Four short supports carry the upper half of a robot over an open slot through which a laser scanner looks. They are all alike.

The plates that they join are 3 mm thick, with faces 37 mm apart, and have 6.6 mm holes at (±75, 60) and (±140, −105), y being forward. About 36 kg rests on the four. A 90 N knock at the top of the robot, 1,055 mm above the lower plate, must not loosen or bend them. A thin wall stands in front of the forward pair and leaves 16 mm of radius round their axes. Mop water and mild disinfectant can splash in. Total need: 4,000 a year.

The knock makes 90 × 1.055 = 95 N m. Front and rear pairs are 165 mm apart, so each support sees about 290 N of pull or push, plus 90 N of weight. That is little for steel; what counts is that the plates can't rock on the ends.

I therefore make the post 20 mm across, well within the 16 mm of radius, with flat ends that give each plate a broad seat. It is 37 mm long, which alone sets the slot's height.

An M6 thread runs right through. Two screws reach in 13 mm each and still leave 11 mm between their tips, so one tapping does for both ends. The part is turned from free-cutting bar, which suits a short piece that is mostly facing and tapping. The ends are chamfered by 0.5 mm, and zinc plating deals with splashes.

The model, in CadQuery:

```python
"""Slot post."""

import cadquery as cq

BAND_Z = 257
PLATE_T = 3
TOP_Z = 214
TOP_TOP = TOP_Z + PLATE_T
BODY_Z = BAND_Z - PLATE_T
SLOT_POST_D = 20

d = SLOT_POST_D
length = BODY_Z - TOP_TOP

result = (
    cq.Workplane("XY")
    .circle(d / 2)
    .extrude(length)
    .edges("%CIRCLE")
    .chamfer(0.5)
    .faces(">Z")
    .workplane(centerOption="CenterOfBoundBox")
    .hole(6)
)
```
